Two 14 mm vent holes, 20 mm apart, go through the side of a drone's plastic cover and must breathe without letting in rain or spray. The holes' centres lie 14 mm above the top of the cover's flange. The wall leans inward by 3 degrees and stays flat up to 30 mm above the flange, which is 2.6 mm thick and sticks out about 38 mm from the wall. Design the shield for one such pair; 200 are needed a year, and it carries no load beyond wind and handling.

Water falls and splashes, so the air should enter from below, beyond the flange. The hood is a small roof that stands on the flange and leans on the wall. Its front slopes out past the rim and ends 14 mm under the flange, 24 mm lower than the holes' lower edges. Spray would have to turn upward and then inward to reach them.

It is 48 mm wide with a 40 mm passage, which clears both holes. Roof and front are 2 mm thick; the cheeks are 4 mm, to give a bonding face on flange and wall. The back leans 3.5 degrees, close to the wall's 3, and stands 0.6 mm off the wall at the roof and 0.8 mm at the foot; epoxy fills the gap. It must run along the roof's rear edge as well as the cheeks, or rain coming down the wall drips in above the holes. The top ends just below the point where the wall bends. The cheeks pass the rim with 3 mm to spare.

Sintered PA12 makes this open, undercut shape without a mould.

CAD program (build123d, mm):

```python
"""Vent hood. A rain hood over two canopy vents, open downward beyond the rim. x is measured from the aircraft's centre, z up from the underside of the cover's flange."""

from math import radians, tan
from build123d import *

PLATE_T = 3
DECK_Z = 670
DECK_TOP = DECK_Z + PLATE_T
RIM_R = 240
GASKET_GAP = 3
CANOPY_Z = DECK_TOP + GASKET_GAP
CANOPY_KNEE_R = 201
CANOPY_WALL = 2.6
CANOPY_DRAFT = 3
HOOD_W = 48
HOOD_WALL = 2
HOOD_NOSE, HOOD_LIP = (234, 708), (258, 662)


def tand(a):
    return tan(radians(a))


CUT = Mode.SUBTRACT


def outline(points, plane=Plane.XY):
    """A sketch through corners (u, v), or (u, v, radius) where they are round."""
    with BuildSketch(plane) as sketch:
        area = sum(a[0] * b[1] - a[1] * b[0] for a, b in zip(points, [*points[1:], points[0]]))
        Polygon(*[p[:2] for p in (points if area > 0 else points[::-1])], align=None)
        for u, v, r in (p for p in points if len(p) == 3):
            fillet(sketch.vertices().sort_by_distance((u, v, 0))[0], r)
    return sketch.sketch


foot, top, w = CANOPY_WALL, HOOD_NOSE[1] - CANOPY_Z, HOOD_WALL
lip, wall = HOOD_LIP[1] - CANOPY_Z, CANOPY_KNEE_R + 0.3
back = wall + top * tand(CANOPY_DRAFT)
side = [(back + 2, foot), (back, foot + 2), (wall, top), (HOOD_NOSE[0], top, 5), (HOOD_LIP[0], lip), (RIM_R + 3, lip), (RIM_R + 3, foot)]
room = [(wall - 5, lip - 1), (wall - 5, top - w), (HOOD_NOSE[0] - 1.2, top - w, 3), (HOOD_LIP[0] - 1.7, lip - 1)]
with BuildPart() as part:
    extrude(outline(side, Plane.XZ), HOOD_W / 2, both=True)
    extrude(outline(room, Plane.XZ), HOOD_W / 2 - 2 * w, both=True, mode=CUT)

result = part.part
```
